- Carries 158 A of welding current without a break from a sliding brush down to its cable, and moves with the brush.
- Datum: the brush's lower end, distances downward.
- Brush: copper-graphite, with an M12 hole threaded 21 mm deep.
- Holder: the stem slides in a 17 mm hole through its floor, from 50.1 to 67.1 mm with a new brush. As the brush wears, the stem rises up to 10 mm and must stay guided.
- A coil spring, 21.6 mm inside, surrounds the stem above that floor.
- Below the holder the stem takes an M12 nut with its top at 77.1 mm, a 3 mm cable lug, and a second M12 nut. Each nut is 10.8 mm high.
- Yearly need: 240, four to a turntable.

Copper, because the stem is a conductor first; brass has about a quarter of its conductivity and would run hotter. The body is drawn bar at its bought size, 15.875 mm, so only the two M12 ends are turned.

The narrowest places are the 9.4 mm reliefs behind the threads: 158 A / 69 mm² = 2.3 A/mm².

The upper end is 18 mm long in a hole threaded 21 mm deep. It can't bottom, so the shoulder pulls up tight on the brush and passes current through its face as well as the thread.

The plain body is 71 mm long and reaches 3.9 mm below the holder's floor. After 10 mm of wear, 10.9 mm of it is still in the guide, so the thread never carries the sliding.

The lower end is 38 mm long, 34 mm of it past the relief. Nut, lug and nut take 24.6 mm, which leaves some thread to set the wear stop.

The model, in build123d:

```python
"""Brush stem, upright: z = 0 is its own lower end, and the brush's lower end is at z = 109."""

import math
from build123d import *

BRUSH_THREAD = 18
STEM_D, STEM_L, STEM_THREAD = 15.875, 127, 38
THREAD_ROOT, THREAD_RELIEF, THREAD_START = 9.4, 4, 1.2  # M12 studs, DIN 76 relief


def outline(points, plane=Plane.XZ):
    """A closed polygon; on the XZ plane it is the half section of a turned piece."""
    with BuildSketch(plane) as sketch:
        with BuildLine():
            Polyline(*points, close=True)
        make_face()
    return sketch.sketch


def stud_end(shoulder, tip):
    """Half section of an M12 end, from its relief at the shoulder to its tip."""
    way = math.copysign(1, tip - shoulder)
    start = shoulder + way * THREAD_RELIEF
    return [(THREAD_ROOT / 2, shoulder), (THREAD_ROOT / 2, start), (6, start), (6, tip - way * THREAD_START), (6 - THREAD_START, tip), (0, tip)]


top = STEM_L - BRUSH_THREAD
with BuildPart() as piece:
    revolve(outline([*stud_end(STEM_THREAD, 0)[::-1], (STEM_D / 2, STEM_THREAD), (STEM_D / 2, top), *stud_end(top, STEM_L)]))

result = piece.part
```
